This is the seat on which a bridge girder is bolted down to a wheel box.

- The wheel box below has two upright side plates, 12 mm thick, inner faces 150 mm apart, with level tops. Measured from the seat's centre, the tops run 165 mm toward the middle of the carriage and 243 mm the other way.
- The girder's foot above is 20 mm thick, with 22 mm holes for M20 bolts at ±45 mm across the carriage and ±130 mm along it.
- The wheel turns 70 mm below the seat, and no spanner gets in there.
- Load: 18 kN down, spread over a girder 200 mm wide.
- 48 a year.

No nut can be held inside the wheel box, so the seat itself carries the threads: four M20 holes at ±45 and ±130 mm. It is 20 mm thick, which gives one bolt diameter of thread, eight turns.

The plate is S355, laser-cut to 162 × 320 mm, then tapped. The width brings each long edge to the middle of a 12 mm side plate. That leaves a 6 mm ledge outside for the fillet weld. The length stays inside the side plates' tops at both ends.

Taken as a strip 200 mm wide over the 150 mm opening, it carries 18 kN at 18,000 × 150 / 8 / 13,300 = 25 MPa, without counting the girder's foot above it.

CAD program (CadQuery, mm):

```python
"""Carriage pad."""

import cadquery as cq

CARRIAGE_W = 150
CHEEK_T = 12
PAD_T, PAD_L, PAD_BOLTS = 20, 320, (45, 130)

result = (
    cq.Workplane("XY")
    .rect(CARRIAGE_W + CHEEK_T, PAD_L)
    .extrude(PAD_T)
    .edges("|Z")
    .fillet(6)
    .faces(">Z")
    .workplane(origin=(0, 0, PAD_T))
    .rarray(2 * PAD_BOLTS[0], 2 * PAD_BOLTS[1], 2, 2)
    .hole(20)
)
```
